On a gutter-cleaning machine, a wheel brush turns about 180 mm behind a flat end plate and throws water and grit at it. This part shields the plate's face on both sides of a limit switch.

Sizes are from the plate's centreline and lower edge:
- The plate is 150 mm wide and 225 mm high, with two M5 threads at ±42, 120 up.
- The switch is 34 mm wide and reaches 120 up. Its cable gland, 18 mm in diameter, goes on to 135.
- The 6 mm cable then rises along the centreline, with its middle 19.5 mm off the plate. It must not be pressed.
- A sensor bracket occupies the strip up to 7 mm.
- The switch must come off without removing the shield.

Outdoors all year, in sun and frost. 30 a year.

Grit would wear through paint, while rubber gives way and lasts. EPDM also stands sun, frost and water. At 30 a year I have it cut by water jet from 12 mm sheet, holes included, with no mould. A laser would char rubber this thick.

The pad is an upside-down U, 130 mm wide, from 12 to 215 mm above the plate's lower edge. That clears the sensor bracket by 5 mm. The slot is 36 mm wide, 1 mm more than the switch on each side, and ends at 140 mm, 5 mm above the gland. The switch can be drawn straight out of it.

The cable's near side lies 16.5 mm off the plate, so a 12 mm pad passes behind it with 4.5 mm to spare.

Two 5.5 mm holes match the threads at ±42. Each leg is 47 mm wide, enough for a 30 mm washer that spreads the screw's pressure on the soft rubber. Corners are rounded to 8 mm.

The part in CadQuery (millimetres):

```python
"""Splash pad. x is measured from the end plate's centreline, y upward with the plate's lower edge at y = 300, and z outward from the plate's face."""

import cadquery as cq

SILL_V = 65
NOSE_TOP = 530
NOSE_PLATE_Z = 300
FEELER_Z = 295
PAD_T, PAD_SCREWS = 12, [(s * 42, 420) for s in (-1, 1)]


def both_sides(half):
    """The corners of the +x half, then their mirror images on -x in reverse order."""
    return half + [(-x, y) for x, y in half[::-1]]


SWITCH_W = 34
SWITCH_TOP = 125

low, slot = NOSE_PLATE_Z + 12, SWITCH_W / 2 + 1  # it straddles the end switch

result = (
    cq.Workplane("XY")
    .polyline(both_sides([(slot, FEELER_Z + SWITCH_TOP + 20), (slot, low), (SILL_V, low), (SILL_V, NOSE_TOP - 15)]))
    .close()
    .extrude(PAD_T)
    .edges("|Z")
    .fillet(8)
    .faces(">Z")
    .workplane(origin=(0, 0, PAD_T))
    .pushPoints(PAD_SCREWS)
    .hole(5.5)
)
```
